- Holds up the blade table of a bench leather splitter and carries one arm of its handle.
- Datum: front lower corner of the outer face; x outward, y rearward, z up.
- Base below: 3 mm plate, with M3 countersunk screws from underneath at x = -3, y = 5 and 23.
- Table on top, underside at z = 50: M3 countersunk screws at x = -3, y = 12.5 and 20. Both uprights must be equally high.
- Arm: inner face at x = 1.1, turning freely on an M5 screw at y = 6.5, z = 34, with a nut inside.
- Above the arm, a stop screw in the table at x = 4.5, y = 19.5 ends its upward swing. A hand's lift, with the handle's springs, pushes screw and table up with about 460 N.
- A 4 x 8 mm dowel at y = 22, z = 25.2 must stand out 3.5 mm to stop the arm; it takes 370 N.
- A 13 mm roller passes behind. Its centre moves from y = 34.9, z = 46.5 to y = 37.3, z = 37.5.
- Load: 75 N forward at the table, or a hand's 75 N lift on the arm at y = 106.
- Room inward: to x = -6.5.
- Damp leather rubs past.
- 3,000 a year, plus as many mirrored.

Screws enter this piece from both ends, so its thickness comes from them. In 6 mm plate an M3 thread keeps 1.5 mm of wall on each side. I use 304 stainless, laser cut, with both ends milled to a height of 50 mm. The end holes are drilled 9 mm deep and threaded for 7.

The foot is 28 mm deep. Tipping about its front edge, the 75 N lift at 106 mm puts about 350 N on the rear foot screw, which is little for an M3. The table's rear screw has more to hold: the arm's stop pushes up 7.5 mm outside it, and the table can pry on the upright's inner edge, 3 mm inside it. That makes at most 460 x 10.5 / 3 = 1,610 N, and an M3 in A2-70 stainless yields at about 2,260 N.

A straight rear edge would pass the roller with only 0.4 mm to spare. Above z = 27 it therefore leans forward, to 23 mm deep at the top, and the roller gets about 4.4 mm.

The pivot hole is threaded M5, so the nut locks the screw against the upright and doesn't pinch the arm. The dowel's hole is blind, reamed to 3.98 mm for a press fit and 4.5 mm deep, which leaves the 3.5 mm standing out.

CAD program (FreeCAD, mm):

```python
"""Right upright.

The origin is the brief's datum, except that x = 0 lies in the middle of the 6 mm thickness.
Constants ending in _Y and _Z are places in the whole splitter: y from 40 mm behind the front face, z from the base's underside.
"""

from math import cos, radians, tan
import FreeCAD as App
import Part
from FreeCAD import Vector

PITCH = {3: 0.5, 4: 0.7, 5: 0.8, 8: 1.25}
TAP_DRILL = {d: round(d - pitch, 1) for d, pitch in PITCH.items()}
PLATE = 3
FRONT = -40  # front faces of uprights and table
UPRIGHT_T = 6
UPRIGHT_D = 28
UPRIGHT_H = 50
UPRIGHT_TOP, UPRIGHT_KNEE, UPRIGHT_KNEE_R = 23, 27, 30  # the rear edge leans away from the roller
FOOT_Y = (FRONT + 5, FRONT + UPRIGHT_D - 5)  # two screws from below into each upright
FRAME_THREAD = 3
FRAME_TAP_DEPTH, FRAME_DRILL_DEPTH = 7, 9
PIVOT_Y = -33.5
PIVOT_Z = 37
PIVOT_THREAD = 5
PIN_D = 4
PIN_Y = -18
PIN_HOLE, PIN_DEPTH, PIN_DRILL, PIN_DRILL_DEPTH = PIN_D - 0.02, 4.5, 3.8, 5  # blind, in the outer face
TABLE_SCREW_Y = (-27.5, -20)  # the rear screw takes the lift of the arm's stop screw beside it
ARM_W = 17
ARM_ANGLE, ARM_SWING = 22.5, 16  # degrees: the arm's slope at rest, and its swing down to the dowel


def arm_z(y, across, swing):
    """The height at y of a line that runs along the arms, so far above their middle."""
    angle = radians(ARM_ANGLE - swing)
    return PIVOT_Z + across / cos(angle) + (y - PIVOT_Y) * tan(angle)


def stepped_hole(start, direction, drill, drill_depth, bore, bore_depth):
    """A drilled hole, widened to the bore over its first part."""
    return Part.makeCylinder(drill / 2, drill_depth, start, direction).fuse(
        Part.makeCylinder(bore / 2, bore_depth, start, direction)
    )


def frame_hole(start, direction):
    """A tapped hole for a frame screw."""
    return stepped_hole(
        start, direction, TAP_DRILL[FRAME_THREAD], FRAME_DRILL_DEPTH, FRAME_THREAD, FRAME_TAP_DEPTH
    )


PIN_Z = arm_z(PIN_Y, -(ARM_W + PIN_D) / 2, ARM_SWING)

outline = [(0, 0), (UPRIGHT_D, 0), (UPRIGHT_D, UPRIGHT_KNEE), (UPRIGHT_TOP, UPRIGHT_H), (0, UPRIGHT_H), (0, 0)]
profile = Part.makePolygon([Vector(-UPRIGHT_T / 2, y, z) for y, z in outline])
upright = Part.Face(profile).extrude(Vector(UPRIGHT_T, 0, 0))

knee = Vector(0, UPRIGHT_D, UPRIGHT_KNEE)
knee_edge = min(upright.Edges, key=lambda edge: edge.CenterOfMass.distanceToPoint(knee))
upright = upright.makeFillet(UPRIGHT_KNEE_R, [knee_edge])

up, down, inward = Vector(0, 0, 1), Vector(0, 0, -1), Vector(-1, 0, 0)
holes = [
    Part.makeCylinder(
        PIVOT_THREAD / 2, UPRIGHT_T + 2, Vector(UPRIGHT_T / 2 + 1, PIVOT_Y - FRONT, PIVOT_Z - PLATE), inward
    )
]
holes += [frame_hole(Vector(0, y - FRONT, UPRIGHT_H), down) for y in TABLE_SCREW_Y]
holes += [frame_hole(Vector(0, y - FRONT, 0), up) for y in FOOT_Y]
holes.append(
    stepped_hole(
        Vector(UPRIGHT_T / 2, PIN_Y - FRONT, PIN_Z - PLATE),
        inward,
        PIN_DRILL,
        PIN_DRILL_DEPTH,
        PIN_HOLE,
        PIN_DEPTH,
    )
)
for hole in holes:
    upright = upright.cut(hole)

result = upright.removeSplitter()
Part.show(result)
```
